Needed: 200,000 a year of the gear that drives a micro servo's output wheel, turning freely on a fixed 1.0 mm steel pin at about 330 rpm. It sits between a thrust collar at height 0 and a fixed seat at 5.17 mm, inside a room of 5.0 mm radius that narrows to 2.1 mm beside the output wheel. On one axis 6.0 mm away lie both its partners: a driving pinion (10 teeth, module 0.3, 20 degrees, shift +0.35) up to 1.70 mm, and the output wheel (26 teeth, module 0.35, 25 degrees, shift -0.155) from 1.87 to 4.87 mm, which needs 30 N at its teeth when the servo stalls.

The 30 N at stall decides the material. With 8 teeth of module 0.35 over a 3.0 mm face and a form factor of 0.4, the root sees 30 / (3.0 x 0.35 x 0.4) = 71 MPa. Plain nylon or acetal would yield; moist PA6-GF30 bears about 105 MPa.

Eight teeth are few, so they are shifted outward by 0.3 module to thicken their roots. That also leaves 0.55 mm of hub round the 1.03 mm bore. The pinion is 3.3 mm long and overlaps the output wheel at both ends.

The 30-tooth wheel below is 9.4 mm across and 1.6 mm thick, which keeps it 0.25 mm under the output wheel. A small collar takes the thrust at the top, with 0.12 mm of end play. The moulding gate is sunk in the wheel's underside.

CAD program (CadQuery, mm):

```python
"""Top gear; z = 0 is the wheel's underside, drawn 0.02 mm above the thrust collar."""

import math
import cadquery as cq

LEAD_IN, LEAD_ANGLE = 0.3, 30  # at the mouth of each fit
STAGES = [
    (0.2, 20, (10, 0.3, 1), (46, -0.3, 1)),
    (0.2, 20, (14, 0.3, 1), (46, -0.3, 1)),
    (0.3, 20, (10, 0.35, 1), (30, -0.35, 1)),
    (0.35, 25, (8, 0.3, 0.9), (26, -0.155, 1)),
]
DEDENDUM, ROOT_ROUND = 1.25, 0.5  # modules; the round runs into the flanks without a notch
BACKLASH, RUNNING_PLAY = 0.035, 0.03  # with the play of the output gear's neck in its bearing they leave the output less than 2 degrees free
WHEEL_Z = [14.55, 15.5, 16.75, 18.6]
WHEEL_FACE = [0.7, 1.0, 1.6, 3.0]
END_PLAY = 0.1
COLLAR_W, COLLAR_H = 0.35, 0.15
GATE_R, GATE_WELL_D, GATE_WELL_DEPTH = 2.2, 1.2, 0.25
PIN_D = 1.0
SEAT_Z = 21.9
LEAD_W = LEAD_IN * math.tan(math.radians(LEAD_ANGLE))


def polar(r, angle):
    return r * math.cos(angle), r * math.sin(angle)


def gear_outline(module, angle, teeth, shift, addendum, phase):
    """Involute teeth with round roots; the first tooth stands phase pitches from +X."""
    alpha, pitch = math.radians(angle), 2 * math.pi / teeth
    base = module * teeth / 2 * math.cos(alpha)
    tip, root = (module * (teeth / 2 + shift + k) for k in (addendum, -DEDENDUM))
    foot = max(root + ROOT_ROUND * module, base)
    thickness = math.pi / 2 + 2 * shift * math.tan(alpha) - BACKLASH / module / 2

    def half_angle(r):
        roll = math.acos(min(base / r, 1))
        return thickness / teeth + math.tan(alpha) - alpha - math.tan(roll) + roll

    radii = [foot + (tip - foot) * (k / 4) ** 1.5 for k in range(5)]
    outline = cq.Workplane("XY").moveTo(*polar(foot, phase * pitch - half_angle(foot)))
    for k in range(teeth):
        turn = (k + phase) * pitch
        rising, falling = ([polar(r, turn + side * half_angle(r)) for r in radii] for side in (-1, 1))
        outline = (
            outline.spline(rising[1:], includeCurrent=True)
            .threePointArc(polar(tip, turn), falling[-1])
            .spline(falling[-2::-1], includeCurrent=True)
            .threePointArc(polar(root, turn + pitch / 2), polar(foot, turn + pitch - half_angle(foot)))
        )
    return outline.close()


def pinion_outline(stage):
    module, angle, pinion, _ = STAGES[stage]
    return gear_outline(module, angle, *pinion, 0)


def wheel_outline(stage):
    module, angle, _, wheel = STAGES[stage]
    return gear_outline(module, angle, *wheel, 0.5)


stage = 2
top = SEAT_Z - END_PLAY
axle = PIN_D

height, bore = top - WHEEL_Z[stage], axle + RUNNING_PLAY
wheel = wheel_outline(stage).extrude(WHEEL_FACE[stage])
pinion = (
    pinion_outline(stage + 1)
    .extrude(height - WHEEL_FACE[stage] - COLLAR_H)
    .translate((0, 0, WHEEL_FACE[stage]))
)
collar = cq.Workplane("XY", origin=(0, 0, height)).circle(bore / 2 + COLLAR_W).extrude(-COLLAR_H)
lead_in = cq.Workplane(obj=cq.Solid.makeCone(bore / 2 + LEAD_W, bore / 2, LEAD_IN))
# Well that keeps the gate's vestige under the wheel's face
gate_well = cq.Workplane("XY").center(-GATE_R, 0).circle(GATE_WELL_D / 2).extrude(GATE_WELL_DEPTH)

result = (
    wheel.union(pinion)
    .union(collar)
    .faces(">Z")
    .workplane(origin=(0, 0, height))
    .hole(bore)
    .cut(lead_in)
    .cut(gate_well)
)
```
